The outer drum of a bedside clock holds everything else in place, and 100,000 are needed a year for dry rooms. Measured from its front face, a glass disc 88 across and 2 thick is pressed forward against it from inside, with at least 80 left in view to show its hour marks; the works, up to 90.6 across, slide in from behind, and a cover 92 across with a 90.6 spigot closes the rear at 49.7. Two bell posts stand 46 from the axis, 25 back, at 29.5 degrees either side of 12 o'clock, and two feet likewise at 145 degrees, 18 back, each on an M3 stud with a 3.0 centring step and an inside nut with an 8 mm flange; each post passes on 5 N of pull. At 12 o'clock, 25 back, a hammer head 6.5 wide and 5.5 deep must be fed through on its 3 mm stem, which then swings 2 each way.

The drum carries clamped studs, so it is steel: DC01 sheet, 0.5 thick, deep drawn in two stages. The outside is 92, which gives the 91 bore that the works and spigot need with 0.2 of play all round. The window is 83.5, leaving a lip that overlaps the glass by 2.25.

Window, stud holes and slot are pierced after drawing, since drawing would distort them. The stud holes are 3.2 for the 3.0 steps. The slot, 9.5 x 8.5, is larger than the hammer head by 1.5 on every side, so that the head can be fed through at a tilt, and leaves 1.2 beside the stem at full swing. At the front the wall swells to a rolled bead 94 across, with a 2 mm edge radius. The wall ends at 49.5, so the cover's flange stays 0.2 clear of it. Paint protects the steel and gives the colour.

CAD program (CadQuery, mm):

```python
"""Case. A drum that swells to a bead at its front."""

from math import cos, radians, sin
import cadquery as cq

CASE_R, CASE_DEPTH, CASE_T, WINDOW_D = 46, 49.5, 0.5, 83.5
BEAD_R, BEAD_EDGE, BEAD_SLOPE = 47, 2, 14
STUD_HOLE = 3.2
SLOT_W, SLOT_L, SLOT_R = 9.5, 8.5, 0.5  # passes the hammer's head
BELL_ANGLE = 29.5
BELL_Z = 25
FOOT_ANGLE = 145
FOOT_Z = 18
STUDS = [(s * a, z) for a, z in ((BELL_ANGLE, BELL_Z), (FOOT_ANGLE, FOOT_Z)) for s in (-1, 1)]

flat, slope = BEAD_R - BEAD_EDGE, radians(BEAD_SLOPE)
blend = (flat + BEAD_EDGE * cos(slope) - CASE_R) / (1 - cos(slope))
skirt = CASE_DEPTH - BEAD_EDGE - (BEAD_EDGE + blend) * sin(slope)


def bead(inset, angle):
    """A point on the bead's arc, inset from the outer face of the sheet."""
    radius = BEAD_EDGE - inset
    return flat + radius * cos(radians(angle)), BEAD_EDGE + radius * sin(radians(angle))


def neck(inset, angle):
    """A point on the arc that blends the bead into the skirt."""
    radius = blend + inset
    return (
        CASE_R + blend - radius * cos(radians(angle)),
        CASE_DEPTH - skirt - radius * sin(radians(angle)),
    )


bead_mid = (BEAD_SLOPE - 90) / 2

case = (
    cq.Workplane("XZ")
    .moveTo(WINDOW_D / 2, 0)
    .lineTo(flat, 0)
    .threePointArc(bead(0, bead_mid), bead(0, BEAD_SLOPE))
    .threePointArc(neck(0, BEAD_SLOPE / 2), neck(0, 0))
    .lineTo(CASE_R, CASE_DEPTH)
    .lineTo(CASE_R - CASE_T, CASE_DEPTH)
    .lineTo(*neck(CASE_T, 0))
    .threePointArc(neck(CASE_T, BEAD_SLOPE / 2), bead(CASE_T, BEAD_SLOPE))
    .threePointArc(bead(CASE_T, bead_mid), (flat, CASE_T))
    .lineTo(WINDOW_D / 2, CASE_T)
    .close()
    .revolve(360, (0, 0), (0, 1))
)

for angle, z in STUDS:
    hole = (
        cq.Workplane("XZ", origin=(0, CASE_R, z))
        .circle(STUD_HOLE / 2)
        .extrude(2, both=True)
        .rotate((0, 0, 0), (0, 0, 1), angle)
    )
    case = case.cut(hole)

slot = (
    cq.Workplane("XY", origin=(0, CASE_R, BELL_Z))
    .box(SLOT_W, 4, SLOT_L)
    .edges("|Y")
    .fillet(SLOT_R)
)

result = case.cut(slot)
```
